This is the fixed hollow shaft on the idle side of a robot's shoulder. Take the cheek's outer face as zero and measure inward. The cheek is 32 mm thick, with a 138 mm bore and six M6 threads on a 150 mm circle in its outer face. In the turning arm, a 130 × 165 lip seal lies from 34 to 47 mm and a 130 × 165 bearing from 47 to 65 mm; the bearing's inner ring must slide on. The drive on the far side sets the joint's axis, and the cheek's bore may lie slightly off it. A motor and cables turn inside the shaft and sweep a 112 mm circle. Outside the cheek there is room for 165 mm diameter and 15 mm height, screw heads included. The bearing load reaches 4 kN, the speed 280°/s. Coolant reaches the seal. 400 a year.

The passage comes first: a 120 mm bore leaves 4 mm round the turning cables. Under a 130 mm bearing that gives a wall of about 5 mm. The load acts 56 mm from the flange, so the bending stress at the flange is 4,000 × 56 / 107,800 = 2.1 MPa, and 6061-T6 aluminium is ample.

It is turned from tube. Bare aluminium would wear under the lip, so the track is ground to 129.92 mm, hard anodised and polished; the coat brings it to a sliding fit in the bearing. A 4 mm lead-in at 20° spreads the lip during fitting.

The pilot is 137.6 mm, 0.4 mm smaller than the cheek's bore. The shaft therefore centres itself in the bearing before its screws are tightened. The flange, 162 mm across and 8 mm thick, leaves 7 mm of the height for six M6 heads.

The part in build123d (millimetres):

```python
"""J2 trunnion, the fixed shaft on the shoulder's idle side. The cheek's outer face is z = 0; the flange stands above it, and the shaft runs inward along -z."""

import math
from dataclasses import dataclass, field, replace
from build123d import *

J2_X, J2_Z = 35, 462  # shoulder: ahead of J1, above the floor
LEAD = 0.5  # lead-in chamfer of seats and spigots
DOWEL, SMALL_DOWEL = (6, 16), (3, 8)
SLOT_PLAY = (0.02, 1)  # of a dowel in its slot: across, along
PITCH = {3: 0.5, 4: 0.7, 5: 0.8, 6: 1, 8: 1.25, 10: 1, 16: 1.5}  # M10 and M16 are the fine threads of fittings
CLEARANCE = {3: 3.4, 4: 4.5, 5: 5.5, 6: 6.6, 8: 9, 12: 13.5}
COUNTERBORE = {3: 6, 4: 8, 5: 9.5, 6: 11, 8: 14}
HEADS = {"ISO4762": {3: (5.5, 3, 2.5), 4: (7, 4, 3), 5: (8.5, 5, 4), 6: (10, 6, 5), 8: (13, 8, 6)},  # diameter, height, key
         "ISO7380": {3: (5.7, 1.65, 2), 4: (7.6, 2.2, 2.5), 8: (14, 4.4, 5)}}
CAP, BUTTON = HEADS


def sign(way):
    return -1 if way[0] == "-" else 1


def point(way, level, spot=(0, 0)):
    """The point at level along the axis of way; spot gives the other two of x, y, z in their order."""
    coordinates = list(spot)
    coordinates.insert("xyz".index(way[-1]), level)
    return Vector(*coordinates)


def facing(way, level, spot=(0, 0), turn=0):
    """The place whose z points along way."""
    return Plane(point(way, level, spot), point(way, 0, (1, 0)), point(way, sign(way))).location * Rot(0, 0, turn)


def sheet(axis, level):
    """The sketch plane across an axis, with the other two of x, y, z as its coordinates."""
    return facing("-y" if axis[-1] == "y" else "+" + axis[-1], level)


def polar(radius, angle, centre=(0, 0)):
    return centre[0] + radius * math.cos(math.radians(angle)), centre[1] + radius * math.sin(math.radians(angle))


def ring(pcd, count, start=0, centre=(0, 0)):
    return [polar(pcd / 2, start + 360 * k / count, centre) for k in range(count)]


def joined(bends):
    """The face inside bends (start, middle, end of each arc), with straight lines from one to the next."""
    edges = []
    for (start, middle, end), following in zip(bends, bends[1:] + bends[:1]):
        if (end - start).length > 1e-6:
            edges.append(Edge.make_three_point_arc(start, middle, end))
        if (following[0] - end).length > 1e-6:
            edges.append(Edge.make_line(end, following[0]))
    face = Face(Wire(edges))
    return face if face.normal_at().Z > 0 else -face


def outline(*points):
    """A polygon; a third number rounds that corner."""
    bends = []
    for k, corner in enumerate(points):
        here, radius = Vector(*corner[:2]), corner[2] if len(corner) > 2 else 0
        back, on = ((Vector(*points[j % len(points)][:2]) - here).normalized() for j in (k - 1, k + 1))
        half = math.radians(back.get_angle(on)) / 2
        leg = radius / math.tan(half)
        bends.append((here + back * leg, here + (back + on).normalized() * (radius / math.sin(half) - radius) if radius else here, here + on * leg))
    return joined(bends)


def wrap(*circles, inset=0):
    """The outline that runs anticlockwise round circles (a, b, radius); a negative radius is a hollow."""
    circles = [(Vector(a, b), r - inset) for a, b, r in circles]
    normals = []
    for (p, r), (q, s) in zip(circles, circles[1:] + circles[:1]):
        normals.append(math.degrees(math.atan2((q - p).Y, (q - p).X) - math.acos((r - s) / (q - p).length)))
    bends = []
    for k, (centre, r) in enumerate(circles):
        sweep = (normals[k] - normals[k - 1]) % 360 - 360 * (r < 0)
        bends.append(tuple(centre + Vector(*polar(r, normals[k - 1] + sweep * f)) for f in (0, 0.5, 1)))
    return joined(bends)


def turn(profile, axis="z", centre=(0, 0), mode=Mode.ADD):
    """Revolves a profile of (radius, level) about an axis."""
    revolve(facing("+" + axis[-1], 0, centre) * (Plane.XZ * outline(*profile)), Axis(point(axis, 0, centre), point(axis, 1)), mode=mode)


def cut(*tools):
    """Takes seats and holes out of the part."""
    for tool in tools:
        add(tool if isinstance(tool, list) else tool.solids(), mode=Mode.SUBTRACT)


def spun(profile, place):
    return place * Solid.revolve(Plane.XZ * outline(*profile), 360, Axis.Z)


@dataclass
class Holes:
    """Holes that open toward way at level: drilled, reamed, tapped (with a pilot below, if blind) or flat-bottomed."""
    kind: str
    way: str
    level: float
    spots: list
    d: float
    depth: float
    through: bool = False
    above: float = 2  # how far the metal round the mouth may stand over level
    frame: Location = field(default_factory=Location)

    @property
    def pilot(self):
        """Diameter and depth of the drilling under a blind thread or reamed hole."""
        return (round(self.d - PITCH[self.d], 1), self.depth + 2 * PITCH[self.d]) if self.kind == "tap" else (round(self.d) - 0.2, self.depth + 1)

    def places(self):
        return [self.frame * facing(self.way, self.level, spot) for spot in self.spots]

    def spot_faces(self, d, above=3):
        return replace(self, kind="flat", d=d, depth=0, through=False, above=above)

    def solids(self):
        depth = self.depth + self.through
        profile = [(0, self.above), (self.d / 2, self.above), (self.d / 2, -depth)]
        if self.kind in ("tap", "ream") and not self.through:
            profile += [(self.pilot[0] / 2, -depth), (self.pilot[0] / 2, -self.pilot[1])]
        return [spun([*profile, (0, profile[-1][1])], place) for place in self.places()]


@dataclass
class PinSlot:
    """Takes a dowel that only clocks. It points at the pilot or dowel that centres the two pieces, so that their distance may scatter."""
    way: str
    level: float
    spot: tuple
    d: float
    depth: float
    toward: tuple = (0, 0)
    frame: Location = field(default_factory=Location)

    def outline(self):
        (across, along), angle = SLOT_PLAY, math.degrees(math.atan2(self.toward[1] - self.spot[1], self.toward[0] - self.spot[0]))
        return wrap(*((*end, (self.d + across) / 2) for end in ring(along, 2, angle, self.spot)))

    def solids(self):
        return [self.frame * Solid.extrude(sheet(self.way, self.level + sign(self.way)) * self.outline(), point(self.way, -sign(self.way) * (self.depth + 1)))]


@dataclass
class Bolts:
    """A set of screws with their heads toward way. They clamp grip onto the face at level, which has the threads."""
    way: str
    level: float
    spots: list
    size: int
    length: float
    grip: float
    head: str = CAP
    wall: float = 0  # thickness of the threaded wall, if the holes go through it
    sunk: float = 0  # depth of the counterbores or spot faces
    painted: bool = False
    frame: Location = field(default_factory=Location)

    @property
    def name(self):
        return f"{'Painted screw' if self.painted else 'Screw' if self.head == CAP else 'Button screw'} M{self.size}x{self.length:g}"

    @property
    def seat(self):
        return self.level + sign(self.way) * self.grip

    @property
    def threads(self):
        depth = self.wall or math.ceil(2 * (self.length - self.grip + 1.5 * PITCH[self.size])) / 2
        return Holes("tap", self.way, self.level, self.spots, self.size, depth, bool(self.wall), frame=self.frame)

    @property
    def holes(self):
        return Holes("drill", self.way, self.seat, self.spots, CLEARANCE[self.size], self.grip, True, frame=self.frame)

    @property
    def sinks(self):
        return Holes("flat", self.way, self.seat, self.spots, COUNTERBORE[self.size], 0, above=self.sunk, frame=self.frame)

    def solids(self):
        """What the clamped piece gives up."""
        return self.holes.solids() + (self.sinks.solids() if self.sunk else [])

    def places(self):
        return self.holes.places()

    def at(self, place):
        """The same screws on a unit that stands at place."""
        return replace(self, frame=place * self.frame)


@dataclass(frozen=True)
class Servo:
    """AC servo with shaft seal, brake and encoder. Its face lies on z = 0, the shaft points up, the sockets look along +y."""
    watts: int
    torque: tuple  # rated, peak and of the brake, N m
    frame: float
    diagonal: float
    pilot: float
    pcd: float
    screw: int
    flange: float
    shaft: float
    shaft_l: float
    key: float
    end_thread: int
    lengths: tuple  # stator, brake, encoder
    encoder_d: float
    power_at: tuple  # the power socket: across, level
    grams: tuple  # stator, rotor, brake, encoder

    @property
    def title(self):
        return f"AC servo motor 220 V {self.watts} W, {self.torque[0]} N m, 6000 rpm at most, with thermal protector, 24 V brake of {self.torque[2]} N m and 17-bit absolute encoder"

    @property
    def sockets(self):
        """Spots of the power socket and the encoder socket."""
        return self.power_at, (0, self.lengths[2] / 2 - sum(self.lengths))

    @property
    def power_on(self):
        return "brake" if -self.power_at[1] > self.lengths[0] else "stator"

    @property
    def shaft_thread(self):
        return Holes("tap", "+z", self.shaft_l, [(0, 0)], self.end_thread, 2 * self.end_thread + 1)

    def bolts(self, length, wall=0):
        return Bolts("-z", 0, ring(self.pcd, 4, 45), self.screw, length, self.flange, wall=wall)


@dataclass(frozen=True)
class Reducer:
    """Closed reducer with its own output bearing. The flange stands on z = 0, the output face looks up."""
    title: str
    ratio: float
    flange: float
    flange_t: float
    pcd: float
    count: int
    screw: int
    body: float
    depth: float  # body under the flange
    out_z: float
    out_d: float
    out_spots: list
    out_screw: int
    shaft: float  # outside of the input shaft
    grams: tuple  # housing, output, input
    pin_angle: float  # of the dowel that clocks the output, on its bolt circle
    grease_at: tuple = ()  # the grease way through the output of a cycloidal unit
    bore: float = 0  # of a hollow unit
    hub: tuple = ()  # input end of a hollow unit: diameter, level of its face, bolt circle, thread
    motor: Servo = None  # the motor that a coaxial unit takes
    back: tuple = ()  # its rear face: pilot, bolt circle, thread; thickness of the adapter
    ring_z: float = -5  # the O-ring on its pilot

    @property
    def motor_place(self):
        return Location((0, 0, -self.depth - self.back[3]))

    @property
    def adapter_bolts(self):
        _, pcd, size, thickness = self.back
        return Bolts("-z", -self.depth, ring(pcd, 4), size, {3: 10, 5: 16}[size], thickness - size - 0.5, sunk=size + 1)

    @property
    def motor_bolts(self):
        """Their threads are blind where the adapter, with its spigot, is thick enough."""
        bolts = self.motor.bolts({4: 12, 5: 16, 6: 20}[self.motor.screw])
        metal = self.back[3] + ADAPTER_SPIGOT * (self.motor.pcd < self.back[0])
        return replace(bolts, wall=metal * (bolts.threads.pilot[1] > metal)).at(self.motor_place)

    @property
    def draw_bolt(self):
        """Draws the input onto the motor's shaft, through the middle of the output."""
        size = self.motor.end_thread
        return Bolts("+z", self.motor.shaft_l, [(0, 0)], size, *{3: (10, 4), 5: (16, 8), 8: (20, 8)}[size], sunk=self.out_z).at(self.motor_place)

    @property
    def foot(self):
        """Level of the output's bearing."""
        return min(10, self.out_z - 14)

    @property
    def dowel(self):
        return DOWEL if self.out_screw > 4 else SMALL_DOWEL

    def pin_hole(self, frame=Location()):
        """The dowel's hole in the output."""
        d, length = self.dowel
        return Holes("ream", "+z", self.out_z, [polar(math.hypot(*self.out_spots[0]), self.pin_angle)], d, length / 2 + d / 6, frame=frame)

    def pin_slot(self, frame=Location()):
        """Its radial slot in the link that the output carries."""
        d, length = self.dowel
        return PinSlot("-z", self.out_z, self.pin_hole().spots[0], d, length / 2, frame=frame)

    def ports(self, web, frame=Location()):
        """Plugged threads in the web that covers a coaxial unit's output: the grease outlet, and the inlet, which also passes the draw bolt."""
        return [Holes("tap", "+z", self.out_z + web, [spot], size, web, True, frame=frame) for spot, size in ((self.grease_at, GREASE_PLUG[0]), ((0, 0), ACCESS_PLUG[0]))]

    @property
    def guide_place(self):
        """The cable guide lies over the motor's upper flat."""
        return self.motor_place * facing("+y", 0).inverse() * Pos(0, 0, self.motor.frame / 2 + GUIDE_GAP)

    def hub_bolts(self, length, grip):
        _, level, pcd, size = self.hub
        return Bolts("-z", level, ring(pcd, 6), size, length, grip, wall=-level - self.depth - UNIT_GAP)

    def bolts(self, length, wall=0, over=0, sunk=0):
        return Bolts("+z", 0, ring(self.pcd, self.count), self.screw, length, self.flange_t + over, wall=wall, sunk=sunk)

    def output_bolts(self, length, grip, sunk=0):
        return Bolts("+z", self.out_z, self.out_spots, self.out_screw, length, grip, sunk=sunk)


SERVO_1000 = Servo(1000, (3.18, 9.5, 3.8), 80, 104, 70, 90, 6, 8, 19, 30, 6, 8, (96, 32, 22), 64, (-14, -112), (2200, 870, 600, 140))  # J2, and J1, which carries the arm's weight on a wall
UNIT_GAP = 0.3  # between the parts of a bought unit
REGISTER = 3  # depth of the pilot recesses of reducers and adapters
ADAPTER_SPIGOT = REGISTER - 0.5
GREASE_PLUG = (10, 8, 14, 5)
ACCESS_PLUG = (16, 12, 21, 8)
J2_GEAR = Reducer("two-stage cycloidal reducer 42, 126 to 1, 412 N m", 126, 159, 16, 147, 16, 6, 134, 21.5, 44, 118, ring(96, 12, 15), 8, 32, (3700, 2350, 250), 180, polar(22, 60), motor=SERVO_1000, back=(104, 118, 5, 10))
J2_SEAL = (130, 165, 13)
J2_BEARING, J3_BEARING, J5_BEARING = (130, 165, 18), (105, 130, 13), (40, 52, 7)
SLIDING_FIT = 0.02
HARD_COAT = 0.03  # hard anodising on the aluminium trunnions
FLOAT = 0.4  # play of a trunnion in its cheek: it centres itself in the bearing, and is tightened with the joint in the middle of its range
SEAL_LEAD = 20
GUIDE_GAP = 0.5
J2_AT = (J2_X, J2_Z)
CHEEK_IN = 90
CHEEK_OUT = 122
CHEEK_BORE = 138
HUB_D = 162
HUB_FLANGE = 8
HUB_PCD = 150
TRUNNION_BOLTS, HUB_BOLTS = (Bolts(way, sign(way) * CHEEK_OUT, ring(HUB_PCD, count, 0, J2_AT), 6, 20, HUB_FLANGE) for way, count in (("-y", 6), ("+y", 12)))
BARREL_Y = 88
J2_SEAT_Y = BARREL_Y - J2_GEAR.out_z
J2_OUTPUT_BOLTS = J2_GEAR.output_bolts(25, 12).at(facing("+y", J2_SEAT_Y, J2_AT))  # floor frame
J2_BEARING_Y = -BARREL_Y + J2_SEAL[2] + J2_BEARING[2]


def bevelled(*points):
    """A turned profile; a third number chamfers that corner."""
    profile = []
    for k, (r, z, *size) in enumerate(points):
        here = Vector(r, z)
        ends = [here + (Vector(*points[j % len(points)][:2]) - here).normalized() * size[0] for j in (k - 1, k + 1)] if size else [here]
        profile += [(end.X, end.Y) for end in ends]
    return profile


def turned(profile, *holes):
    with BuildPart() as piece:
        turn(profile)
        cut(*holes)
    return piece.part


def seal_lead(track, end):
    """The cone that spreads a lip onto a track which would end at this level."""
    length = min(4, round(track / 20))
    return (track / 2 - length * math.tan(math.radians(SEAL_LEAD)), end - length), (track / 2, end)


HUB_OUTPUT_Z = J2_SEAT_Y + J2_GEAR.out_z - CHEEK_OUT
HUB_HOLES = [Holes("drill", "+z", HUB_FLANGE, ring(HUB_PCD, len(HUB_BOLTS.spots)), CLEARANCE[HUB_BOLTS.size], HUB_FLANGE, True),
             Holes("drill", "+z", HUB_OUTPUT_Z + J2_OUTPUT_BOLTS.grip, J2_GEAR.out_spots, CLEARANCE[J2_GEAR.out_screw], J2_OUTPUT_BOLTS.grip, True)]


def trunnion_profile(flange, thickness, pilot, wall, track, length, bore):
    """Flange, a pilot through the wall, then the track of seal and bearing; the bore carries the cables."""
    tip, shoulder = seal_lead(track, -length)
    return bevelled((bore / 2, tip[1], LEAD), tip, shoulder, (track / 2, -wall), (pilot / 2, -wall, LEAD), (pilot / 2, 0), (flange / 2, 0, LEAD), (flange / 2, thickness, LEAD), (bore / 2, thickness, 2))


J2_TRACK, J3_TRACK, J5_TRACK = (size[0] - SLIDING_FIT - 2 * coat for size, coat in ((J2_BEARING, HARD_COAT), (J3_BEARING, HARD_COAT), (J5_BEARING, 0)))
J2_TRUNNION_PROFILE = trunnion_profile(HUB_D, HUB_FLANGE, CHEEK_BORE - FLOAT, CHEEK_OUT - CHEEK_IN, J2_TRACK, CHEEK_OUT + J2_BEARING_Y, 120)
J2_TRUNNION_HOLES = replace(HUB_HOLES[0], spots=ring(HUB_PCD, len(TRUNNION_BOLTS.spots)))

result = turned(J2_TRUNNION_PROFILE, J2_TRUNNION_HOLES)
```
